This link joins knuckle and middle joint in a prosthetic hand's middle finger. A cord bends the finger; springs open it. Ten a year, used indoors.

Datum: knuckle axle's centre; x to the fingertip, y along the axle, z to the back; mm.

1. Two flanged bearings, 3 × 8 × 3, carry it at y ±4.9.
2. The palm's fork is 10 wide inside, 12 within 5.6 of the axle and 13.4 within 5. It stops the link at x = 0 above the axle and on a 45° face below. From y −1.45 to 2.85 the upper stop reaches down into the spring's slot, to z 4.8.
3. Between the bearings sits a spring, 8.6 across and 5.84 long, with an 8.5 leg along x at z 3.9.
4. A 3 mm axle at x 30.5 carries the next link, 10.4 wide over its bearings. That joint's spring, of 0.6 wire, rests one leg in this link, at y −2.67, z 3.9 and back to x 22.
5. The cord comes over a 2 mm pin in the palm at x −11.5, z −8.2. It runs at y 1.95 over a 2 × 6 pin at x 13, y 1, z −6.4, then at y 2.25 under a pulley on the axle at x 30.5, 4.2 from its centre.
6. Both joints bend 90°.
7. 19.6 N may press sideways at x 46.5.
8. Width: 21 at most.

The link needs a spring slot, a pin trough and a cord passage inside one small body. At ten a year that means sintered PA12, which needs no mould.

At the knuckle a 9.4 mm tongue widens to 11.4 mm in two round eyes, which carry the bearings 9.8 mm apart. The sideways load alone puts 19.6 × 46.5 / 9.8 = 93 N across each bearing. Over 8 × 2.3 mm of seat that is about 5 MPa.

A print holds no press fit, so the bore is printed at 8.1 mm, drilled 0.1 mm larger, and the bearings are bonded. The spring's slot is 6.3 mm wide. A lip in it keeps the spring wound until the link is in its fork. A square shoulder on the back meets the palm's stop at x = 0.

The far end is a fork with an axle hole drilled through both cheeks. The pin's trough opens toward the knuckle, so the pin slides in from there. From x = 8 a 9 × 4 mm core is left hollow to save mass. It opens into the fork, which lets the powder out.

The model, in build123d:

```python
"""Middle proximal link."""

import math
from collections import namedtuple
from functools import cache
from build123d import *

Digit = namedtuple("Digit", "at heading pitch lengths widths heights bend anchor axle")
DIGITS = {
    "Index": Digit((-103, -26.5, -2), 181, 0, (27.5, 28, 27.5), (19.5, 19, 17.5), (17, 16, 15), 20, 20.5, 18.5),
    "Middle": Digit((-110, -4.3, -2), 178, 0, (30.5, 32, 29), (19.5, 19, 17.5), (17, 16, 15), 20, 23.5, 18.5),
    "Ring": Digit((-106, 16, -2), 173, 0, (27, 31, 29), (18.5, 18.5, 17), (17, 16, 15), 20, 22, 18.5),
    "Little": Digit((-97, 33, -2), 167, 0, (20.5, 23.5, 28), (16, 16, 15), (16, 15, 14), 20, 17, 15.5),
    "Thumb": Digit((-39, -31.3, -40), -27, 90, (33, 12, 23), (22, 22, 20), (20, 19, 17), 2, 18, 20),
}
FINGERS = ["Index", "Middle", "Ring", "Little"]
FULLNESS, SAG, WAIST = 2.6, 0.5, 0.4
CORE_FROM, CORE_W, CORE_H = 8, 9, 4  # a proximal link is hollow from here to its fork
FLEXION = 90
TONGUE_W, TONGUE_R, CHEEK_R, STOP_H, SIDE_GAP = 9.4, 6.1, 5.4, 2.4, 0.3
CHEEK_TOP_X, CHEEK_GAP, LEAST_WALL = 3, 0.5, 0.8
AXLE_D = 3
LEAD_IN = 0.3
GLUE_PLAY = 0.1
SEAT_EDGE = 0.2
PIN_HOLE_D = AXLE_D + GLUE_PLAY
Bearing = namedtuple("Bearing", "d w race flange_d flange_w")
F683, F693 = Bearing(7, 2, 4.3, 8.1, 0.5), Bearing(8, 3, 5.4, 9.5, 0.7)  # static ratings 112 and 180 N
EYE_R, FLANGE_GAP = 5.3, 0.25
Spring = namedtuple("Spring", "wire coils pitch y preload")
BASE_SPRING, LITTLE_SPRING, MIDDLE_SPRING = Spring(0.8, 6, 0.84, 0, 30), Spring(0.7, 5, 0.74, 0, 30), Spring(0.6, 6, 0.64, -0.75, 90)  # 27.1, 18.9 and 8.6 N mm a radian
SPRING_R, SPRING_LEG = 3.9, 8.5
SPRING_SLOT_R, LEG_PLAY, LEG_SEAT_L, LEG_POCKET_L = 4.8, 0.5, 1.2, SPRING_LEG + 1
LIP_L, LIP_W, LIP_GAP = 2.6, 1.4, 0.15  # the lip in the tongue that keeps the spring wound until the joint is pinned
COLLAR_ROOT_D = 8
Joint = namedtuple("Joint", "bearing eye_w slot_w spring tooth")
MIDDLE_JOINT = Joint(F683, TONGUE_W, 6.1, MIDDLE_SPRING, False)
BASE_JOINTS = dict.fromkeys(DIGITS, Joint(F693, 11.4, 6.3, BASE_SPRING, True)) | {"Little": Joint(F693, TONGUE_W, 5, LITTLE_SPRING, True)}
TENDON_D = 0.4
TENDON_Y = 1.95
GUIDES = {name: [(-11.5, 1, -8.2), (13, 1, -6.4)] for name in FINGERS} | {"Little": [(-11.5, 1, -8.2), (10, 1, -5.8)], "Thumb": [(-13, TENDON_Y, -9.7), (14, 1, -7.1)]}
GUIDE_D = 2
GUIDE_L = 6
GUIDE_PLAY = 0.2
GUIDE_R, COLLAR_R = (GUIDE_D + TENDON_D) / 2, (COLLAR_ROOT_D + TENDON_D) / 2
SLIT_W, SLIT_BACK, SLIT_ROOF, SLIT_MOUTH_Z, TENDON_WAY_D = 1.6, 2.6, 2.2, -5, 2.4
HORN_AT, HORN_R = (7.3, -1.2), 2.5  # the round in the outer link that the tendon lies on without sliding
ANCHOR_Z = 0


def smooth(rows, count):
    """Rows of numbers at even steps, on curves that pass through the given rows and never overshoot them."""
    steps = [math.dist(a, b) for a, b in zip(rows, rows[1:])]
    rates = [[(v - u) / h for u, v in zip(a, b)] for a, b, h in zip(rows, rows[1:], steps)]
    slopes = [rates[0], *([2 * p * q / (p + q) if p * q > 0 else 0 for p, q in zip(a, b)] for a, b in zip(rates, rates[1:])), rates[-1]]
    out = []
    for i in range(count):
        s, k = i * sum(steps) / (count - 1), 0
        while k < len(steps) - 1 and s > steps[k]:
            s, k = s - steps[k], k + 1
        t, h = s / steps[k], steps[k]
        out.append([(1 + 2 * t) * (1 - t) ** 2 * a + t * (1 - t) ** 2 * h * p + t * t * (3 - 2 * t) * b + t * t * (t - 1) * h * q for a, b, p, q in zip(rows[k], rows[k + 1], slopes[k], slopes[k + 1])])
    return out


def oval(half_w, half_h, turn):
    """The point of a digit's full oval that lies at the angle turn from its side."""
    c, s = math.cos(math.radians(turn)), math.sin(math.radians(turn))
    r = (abs(c) ** FULLNESS + abs(s) ** FULLNESS) ** (-1 / FULLNESS)
    return half_w * r * c, half_h * r * s


def loop(points):
    """A closed smooth outline through the points, in three arcs."""
    ring, step = [Vector(p) for p in points] * 2, len(points) // 3
    ways = [(ring[k + 1] - ring[k - 1]) / 2 for k in range(len(points) + 1)]
    return Wire([Edge.make_spline(ring[k : k + step + 1], [ways[k], ways[k + step]], parameters=list(range(step + 1)), scale=False) for k in range(0, len(points), step)])


def limb(rows, count):
    """A smooth solid along X through rows (x, y0, y1, z0, z1)."""
    wires = []
    for x, y0, y1, z0, z1 in smooth(rows, count):
        spots = [oval((y1 - y0) / 2, (z1 - z0) / 2, turn) for turn in range(-90, 270, 20)]
        wires.append(loop([(x, (y0 + y1) / 2 + y, (z0 + z1) / 2 + z) for y, z in spots]))
    return Solid.make_loft(wires)


def row(x, width, height):
    return (x, -width / 2, width / 2, -SAG - height / 2, -SAG + height / 2)


def proximal_skin(name):
    d = DIGITS[name]
    length, (w0, w1, _), (h0, h1, _) = d.lengths[0], d.widths, d.heights
    return limb([row(-7, w0, h0), row(2, w0, h0), row(length * 0.55, (w0 + w1) / 2 - WAIST, (h0 + h1) / 2 - WAIST), row(length, w1, h1), row(length + 7, w1 - WAIST, h1 - WAIST)], 8)


def cheek_outline(height, gap):
    """A cheek: round about the axle below, and a flatter arc above, up to the digit's back."""
    r, top = CHEEK_R + gap, (CHEEK_TOP_X + gap, height / 2 - 1)
    with BuildSketch() as outline:
        with BuildLine():
            lower = CenterArc((0, 0), r, 180, 180)
            TangentArc((r, 0), top, tangent=(0, 1))
            Polyline(top, (top[0] - 3, top[1] + 5), (-r, top[1] + 5), lower @ 0)
        make_face()
    return outline.sketch


def tongue_radius(height):
    """As much as the stop on the digit's back leaves."""
    return min(max(height / 2 - STOP_H, CHEEK_R), TONGUE_R)


def leg_top(joint):
    """The face that a spring's leg bears on."""
    return SPRING_R + joint.spring.wire / 2


def relief(radius, reach):
    """Room in a cheek for a round that slides in from the front. It runs out below, where it would leave a mere skin."""
    with BuildSketch() as room:
        Circle(radius)
        Rectangle(reach, 2 * radius, align=(Align.MIN, Align.CENTER))
        if radius > CHEEK_R - LEAST_WALL:
            Polygon((0, 0), (-reach, -reach), (reach, -reach), (reach, 0), align=None)
    return room.sketch


@cache
def fork_cut(joint, height, far=14, near=14):
    """Leaves two cheeks, relieved for the tongue's eyes and the bearings' flanges, and a bridge, with a face at 45 degrees that ends the bend. A ramp leads the spring's leg into its pocket."""
    reach, pocket, top = height / 2 + 3, tongue_radius(height) + SIDE_GAP, leg_top(joint)
    with BuildSketch() as opening:
        Polygon((0, 0), (-reach, -reach), (-reach, -2 * reach), (reach, -2 * reach), (reach, reach), (0, reach), align=None)
    with BuildPart() as cut:
        with BuildSketch(Plane.XZ.offset(far)):
            add(opening.sketch)
            add(cheek_outline(height, 0), mode=Mode.SUBTRACT)
        extrude(amount=-far - near)
        with BuildSketch(Plane.XZ):
            add(opening.sketch)
            Circle(pocket)
        extrude(amount=TONGUE_W / 2 + SIDE_GAP, both=True)
        if joint.eye_w > TONGUE_W:
            with BuildSketch(Plane.XZ):
                add(relief(EYE_R + SIDE_GAP, reach))
            extrude(amount=joint.eye_w / 2 + SIDE_GAP, both=True)
        with BuildSketch(Plane.XZ):
            add(relief(joint.bearing.flange_d / 2 + FLANGE_GAP, reach))
        extrude(amount=joint.eye_w / 2 + joint.bearing.flange_w + SIDE_GAP, both=True)
        with BuildSketch(Plane.XZ):
            floor = top - joint.spring.wire - LEG_PLAY
            Polygon((0, floor), (0, pocket - SIDE_GAP), (LEG_SEAT_L - SPRING_LEG, top), (-LEG_POCKET_L, top), (-LEG_POCKET_L, floor), align=None)
        extrude(amount=joint.slot_w / 2, both=True)
        if joint.tooth:
            add(block(-reach, 0, LIP_W + SIDE_GAP - joint.slot_w / 2, joint.slot_w / 2 - SIDE_GAP, SPRING_SLOT_R, reach), mode=Mode.SUBTRACT)
    return cut.part


@cache
def tongue_cut(joint, height):
    """Leaves a round tongue with a square stop on its back, one bore for two flanged bearings, and between them the spring's slot with its lip."""
    reach, top, seat, end = height / 2 + 4, leg_top(joint), (joint.bearing.d + GLUE_PLAY) / 2, joint.eye_w / 2
    behind = [(0, 0), (0, reach), (-reach, reach), (-reach, -reach), (reach, -reach)]
    with BuildPart() as cut:
        with BuildSketch(Plane.XZ):
            Polygon(*behind, align=None)
            Circle(SPRING_SLOT_R)
        extrude(amount=joint.slot_w / 2, both=True)
        with Locations((0, -joint.slot_w / 2, top + LIP_GAP)):
            Box(2 * LIP_L, LIP_W, reach, align=(Align.CENTER, Align.MIN, Align.MIN), mode=Mode.SUBTRACT)
        with BuildSketch(Plane.XZ):
            Polygon(*behind, align=None)
            Circle(tongue_radius(height), mode=Mode.SUBTRACT)
        extrude(amount=reach, both=True)
        for side in (1, -1):
            with BuildSketch(Plane.XZ.offset(side * TONGUE_W / 2)):
                Polygon(*behind, align=None)
                add(cheek_outline(height, CHEEK_GAP))
            extrude(amount=side * (reach - TONGUE_W / 2))
            if joint.eye_w > TONGUE_W:  # an eye on each side, with a web forward to the link
                with BuildSketch(Plane.XZ.offset(side * TONGUE_W / 2)):
                    Circle(EYE_R)
                    Polygon((0, 0), (reach, -reach), (reach, EYE_R), (0, EYE_R), align=None)
                extrude(amount=side * (end - TONGUE_W / 2), mode=Mode.SUBTRACT)
        with Locations((0, 0, top)):
            Box(LEG_POCKET_L, joint.slot_w, joint.spring.wire + LEG_PLAY, align=(Align.MIN, Align.CENTER, Align.MAX))
        with BuildSketch(Plane.XY):
            half = [(seat, end - SEAT_EDGE), (seat + 2 * SEAT_EDGE, end + SEAT_EDGE), (0, end + SEAT_EDGE)]
            Polygon(*[(r, -y) for r, y in reversed(half)], *half, align=None)
        revolve(axis=Axis.Y)
    return cut.part


def rod(start, end, diameter):
    """A round hole or pin from one point to another."""
    start, end = Vector(start), Vector(end)
    return Solid.make_cylinder(diameter / 2, (end - start).length, Plane(start, z_dir=end - start))


@cache
def axle_hole(width):
    """Through both cheeks, with a lead-in at each side."""
    with BuildPart() as hole:
        with BuildSketch(Plane.XY):
            half = [(PIN_HOLE_D / 2, width / 2 - 2 * LEAD_IN), (PIN_HOLE_D / 2 + LEAD_IN, width / 2 - LEAD_IN), (PIN_HOLE_D / 2 + LEAD_IN, width / 2 + 0.8), (0, width / 2 + 0.8)]
            Polygon(*[(r, -y) for r, y in reversed(half)], *half, align=None)
        revolve(axis=Axis.Y)
    return hole.part


def block(x0, x1, y0, y1, z0, z1):
    return Solid.make_box(x1 - x0, y1 - y0, z1 - z0, Plane((x0, y0, z0)))


def taut(one, other):
    """A tendon from one round (x, z, r) to the next; r is less than 0 where it passes under. Gives its two ends and its slope."""
    (x0, z0, r0), (x1, z1, r1) = one, other
    slope = math.atan2(z1 - z0, x1 - x0) + math.asin((r1 - r0) / math.hypot(x1 - x0, z1 - z0))
    return *(Vector(x - r * math.sin(slope), TENDON_Y, z + r * math.cos(slope)) for x, z, r in (one, other)), math.degrees(slope)


def rounds(name):
    """What a straight digit's tendon lies on, from the base joint: two guide pins, the pulley, the horn, and the floor under the screw."""
    d = DIGITS[name]
    pins = [(x, z, GUIDE_R) for x, _, z in GUIDES[name]]
    return [*pins, (d.lengths[0], 0, -COLLAR_R), (d.lengths[0] + HORN_AT[0], HORN_AT[1], HORN_R + TENDON_D / 2), (d.lengths[0] + d.anchor, ANCHOR_Z, TENDON_D / 2)]


def bent(point, angle):
    """A point of a link when its joint is bent."""
    return Vector(point).rotate(Axis.Y, angle)


def guide_seat(name, k):
    """The trough of the pin behind (0) or before (1) a base joint, and the slit that the tendon swings in."""
    x, y, z = GUIDES[name][k]
    side = math.copysign(1, x)
    shut = bent(GUIDES[name][1 - k], -side * FLEXION)
    with BuildPart() as seat:
        with BuildSketch(Plane.XZ.offset(-y)):
            open_end = side * (-z - GUIDE_R)
            with Locations(((x + open_end) / 2, z)):
                SlotCenterToCenter(abs(x - open_end), GUIDE_D + GUIDE_PLAY)
        extrude(amount=GUIDE_L / 2 + GUIDE_PLAY, both=True)
        with BuildSketch(Plane.XZ.offset(-TENDON_Y)):
            back = x + side * SLIT_BACK
            Polygon((x, z), (back, z), (back, z + SLIT_ROOF), (0, SLIT_MOUTH_Z), (0, shut.Z), (shut.X, shut.Z), align=None)
        extrude(amount=SLIT_W / 2, both=True)
    return seat.part


name = "Middle"

d = DIGITS[name]
start, end, _ = taut(*rounds(name)[1:3])
with BuildPart() as link:
    add(proximal_skin(name))
    add(tongue_cut(BASE_JOINTS[name], d.heights[0]), mode=Mode.SUBTRACT)
    with Locations((d.lengths[0], 0, 0)):
        add(fork_cut(MIDDLE_JOINT, d.heights[1]), mode=Mode.SUBTRACT)
        add(axle_hole(d.widths[1]), mode=Mode.SUBTRACT)
    with BuildSketch(Plane.YZ.offset(CORE_FROM)):
        SlotOverall(CORE_W, CORE_H)
    extrude(amount=d.lengths[0] - CORE_FROM, mode=Mode.SUBTRACT)
    add(guide_seat(name, 1), mode=Mode.SUBTRACT)
    add(rod(start + (end - start).normalized() * GUIDE_D, end, TENDON_WAY_D), mode=Mode.SUBTRACT)

result = link.part
```
